The fixed friction face of a small holding brake inside a robot joint takes 65 N from a lining ring, 42 to 59 mm across, and up to 0.75 N m of torque, dry and with no oil allowed near it. It rests on three spacers, 5.2 mm across on a 68 mm circle, from which M3 screws stand up 2.95 mm; a 35 mm shaft turns in the middle, a 76 mm bore surrounds it, and motor windings start 4.75 mm above the spacers. The brake lifts by only 0.2 mm, so the face must stay flat, and 300 are needed each year.

With 0.2 mm of lift, flatness matters more than strength. I laser-cut the plate from C45 and grind both faces after drilling and tapping.

It is 3 mm thick. That gives the M3 screws six turns of thread, hides their ends 0.05 mm below the surface and leaves 1.75 mm to the windings. Threads in the plate itself save nuts, for which there is no room.

The 38 mm hole clears the shaft by 1.5 mm and stays 2 mm inside the lining's edge, so the whole lining bears. The 75 mm outside leaves 0.5 mm to the bore around it and 2 mm of steel outside the threads. Oil would spoil the linings, so zinc keeps the plate from rusting.

The model, in build123d:

```python
"""Brake plate."""

import math
from collections import namedtuple
from build123d import *

Pattern = namedtuple("Pattern", "circle count first")  # pitch circle, number of holes, angle of the first
PLATE_T = 3
PLATE_ID = 38
PLATE_OD = 75
BRAKE_SCREWS = Pattern(68, 3, 20)


def polar(r, angle, z=0, side=0):
    """The point r outward and side sideways on the ray at this angle."""
    c, s = math.cos(math.radians(angle)), math.sin(math.radians(angle))
    return (r * c - side * s, r * s + side * c, z)


def spots(pattern):
    return [polar(pattern.circle / 2, pattern.first + 360 * k / pattern.count)[:2] for k in range(pattern.count)]


def on_top(places, z):
    """Places on a face that looks up."""
    return [Location((x, y, z)) for x, y in (spots(places) if isinstance(places, Pattern) else places)]


with BuildPart() as plate:
    with BuildSketch():
        Circle(PLATE_OD / 2)
        Circle(PLATE_ID / 2, mode=Mode.SUBTRACT)
    extrude(amount=PLATE_T)
    with Locations(on_top(BRAKE_SCREWS, PLATE_T)):
        Hole(3 / 2, PLATE_T)

result = plate.part
```
